As a robot's lower lip rises, it should roll outward by itself. This part sits between the lip and the arm that moves it. Two are needed a year.

- The arm's tip is 4 mm wide, with a running bore for a 2 mm steel pin, 10 mm long. The pin's axis is the datum.
- The part turns freely by 8° each way, and then stops against the arm. The arm's two front edges lie 2.2 mm ahead of the axis, 3 mm above and below it.
- The lip has a plastic pad, 10 mm wide and 7.2 mm high, with a 5 × 2 mm magnet standing 1 mm proud. The magnets meet 5.5 mm ahead of the axis.
- The lip pulls with up to 2 N; the magnets part at about 7 N.
- No motor turns it, and the pin must not wander out.
- Used indoors, close to the skin.

Everything happens within 6.3 mm ahead of the pin, so magnet seat, hinge and stop have to share one small piece. PA12 printed in powder gives that shape, and only the pin's bore needs a reamer.

The pad matches the lip's, 10 × 7.2 mm. Its magnet lies in a pocket with a 0.9 mm floor, behind a 0.8 mm rim that centres the other magnet.

Two ears reach back from the pad, one at each side of the arm, with 0.3 mm of play at each. I ream them to 1.97 mm, so the pin is a press fit here and turns in the arm. It can't wander, and it needs no clip. Each ear is 2.7 mm wide with 1.3 mm of wall round the pin.

The pad's flat back is the stop. It lies 2.6 mm ahead of the axis, and tilted by 8° it meets the arm's edge: 2.2 × cos 8° + 3 × sin 8° = 2.6 mm.

The model, in CadQuery:

```python
"""Lower lip rocker. Turns between two stops on the arm's tip, so that the lip rolls outward as it rises."""

import math
import cadquery as cq

PRINT_PLAY = 0.3
REAMED_PRESS = 0.03
PIN_D = 2
PIN_SEAT = PIN_D - REAMED_PRESS
MAGNET_D, MAGNET_H, SOCKET = 5, 2, 0.8
ROCKER_AT, ROCKER_HALF, LIP_ARM = (-92.2, 289.5), 5, 4
LOWER_LIP_FACE = (0, -97.7, ROCKER_AT[1])
CONNECTOR = (10, 2.9, 7.2)


def across(xs, at, d):
    """A cylinder along x through the point (y, z)."""
    return cq.Workplane("YZ", origin=(xs[0], *at)).circle(d / 2).extrude(xs[1] - xs[0])


def slab(xs, outline):
    """A plate across x with an outline of points (y, z)."""
    return cq.Workplane("YZ", origin=(xs[0], 0, 0)).polyline(outline).close().extrude(xs[1] - xs[0])


def web(xs, radius, a, b):
    """A flat bar across x between two points (y, z), with a round boss at each."""
    y, z = (0.9 * radius * v / math.dist(a, b) for v in (a[1] - b[1], b[0] - a[0]))
    outline = [(p[0] + s * y, p[1] + s * z) for p, s in ((a, 1), (b, 1), (b, -1), (a, -1))]
    return slab(xs, outline).union(across(xs, a, 2 * radius)).union(across(xs, b, 2 * radius))


def magnet_pocket(face):
    """The pocket behind a magnet's face, and the socket before it."""
    x, y, z = face
    return (
        cq.Workplane("XZ", origin=(x, y + MAGNET_H, z))
        .circle((MAGNET_D + PRINT_PLAY) / 2)
        .extrude(2 * MAGNET_H)
    )


def lip_pad(y, z):
    """The rocker's pad, round the magnet whose face lies at y, z."""
    wide, deep, high = CONNECTOR
    return (
        cq.Workplane("XY", origin=(0, y - SOCKET, z))
        .box(wide, deep + SOCKET, high, centered=(True, False, True))
    )


face = LOWER_LIP_FACE[1] - ROCKER_AT[0]
ear = web((LIP_ARM / 2 + PRINT_PLAY, ROCKER_HALF), 2.3, (0, 0), (face + 2.5, 0))

result = (
    lip_pad(face, 0)
    .union(ear)
    .union(ear.mirror("YZ"))
    .cut(magnet_pocket((0, face, 0)))
    .cut(across((-ROCKER_HALF, ROCKER_HALF), (0, 0), PIN_SEAT))
)
```
